Behind a pool robot's lid, the power cable enters the body and the lid's latch finds its hold. One part does both jobs and closes the gap in the top cover.

Datum: the tops of three deck posts; x from the middle plane, y rearward from the robot's centre.

- Posts: 17 mm across, at (−80, 222), (0, 222) and (86, 222), each with a hole for a 4.2 screw.
- Room: x ±98, y 190 to 258, up to 44 mm high at y 200 and 38 at y 258.
- The shut lid rests at 33 mm height, in front of y 199.
- Latch: a leg up to 30 mm wide comes down at y 205 to 208. Its barb reaches y 211.2 and hooks 0.3 mm below the datum. To release, it swings 5 mm forward.
- Cable gland M32, 36 mm hexagon, at (54, 214), nut below.
- Sun, hand loads, and pool water: the robot works submerged, and the part must drain when it is lifted out.
- 2,500 a year.

An open tray answers all of it: its floor lies on the posts, its front wall carries the lid and its other walls close the gap in the cover. It is moulded in ASA for the sun, 3 mm thick, with walls leaning 1° so that it draws straight off the core.

The floor has a 32 × 10.6 mm slot from y 198 to 208.6. The barb then catches 2.6 mm of floor behind the slot, and the leg has room in front to swing free. The floor itself is the catch, so no separate keeper is needed. The slot also drains the tray.

The gland's hole is 32.4 mm, and three 4.6 mm holes take the screws. The front wall stops at 33 mm as the lid's ledge. Behind it the rim steps up along a leaning edge, then falls toward the rear with the cover.

The model, in OpenSCAD:

```openscad
// Cable well. The tops of the deck posts, the brief's datum, lie at z = 359.

$fn = 96;

WALL = 3;
DRAFT = 1;
SHUT_OFF = 3.2; // the lean of edges along which a mould's halves shut on each other
CLEAR = 4.6;
BODY_REAR = 258;
LATCH_Y = 203;
WELL_X = 98;
WELL_Y = 191;
WELL_Z = 359;
WELL_LEDGE = 392;
WELL_SCREWS = [[-80, 222], [0, 222], [86, 222]];
GLAND_AT = [54, 214];
GLAND_D = 32;
eps = 0.1;

// A rectangle with rounded corners.
module rect(x0, x1, y0, y1, radius) {
    translate([x0, y0])
        offset(r = radius) offset(delta = -radius)
            square([x1 - x0, y1 - y0]);
}

// A round hole through the well's floor.
module peg(d, at) {
    translate([at[0], at[1], WELL_Z - eps])
        cylinder(d = d, h = WALL + 2 * eps);
}

// The well's block, moved inward by wall, its bottom edges rounded by fillet.
module well_body(wall = 0, fillet = 0) {
    high = 420 - WELL_Z - wall;
    radius = 4 + wall / 3 - wall;
    inset = wall + radius;
    middle = radius - fillet * tan((90 - DRAFT) / 2);
    steps = 16;
    foot = fillet > 0
        ? [for (k = [0 : steps])
            let (a = -90 + (90 - DRAFT) * k / steps)
            [middle + fillet * cos(a), fillet * (1 + sin(a))]]
        : [[radius, 0]];

    hull()
        for (x = [-WELL_X + 1 + inset, WELL_X - 1 - inset],
             y = [WELL_Y + inset, BODY_REAR - 1.2 - inset])
            translate([x, y, WELL_Z + wall])
                rotate_extrude()
                    polygon(concat(
                        [[0, 0]],
                        foot,
                        [[radius + tan(DRAFT) * high, high], [0, high]]
                    ));
}

// All that lies above the cable well's rim.
module well_top() {
    rotate([90, 0, 90])
        translate([0, 0, -200])
            linear_extrude(400)
                polygon([
                    [150, WELL_LEDGE],
                    [199.5, WELL_LEDGE],
                    [199.5 + tan(SHUT_OFF) * (402 - WELL_LEDGE), 402],
                    [300, 392],
                    [300, 440],
                    [150, 440]
                ]);
}

difference() {
    well_body();
    well_body(WALL, WALL / 2);
    well_top();

    translate([0, 0, WELL_Z - eps])
        linear_extrude(WALL + 2 * eps)
            rect(-16, 16, LATCH_Y - 5, LATCH_Y + 5.6, 1);
    peg(GLAND_D + 0.4, GLAND_AT);

    for (at = WELL_SCREWS)
        peg(CLEAR, at);
}
```
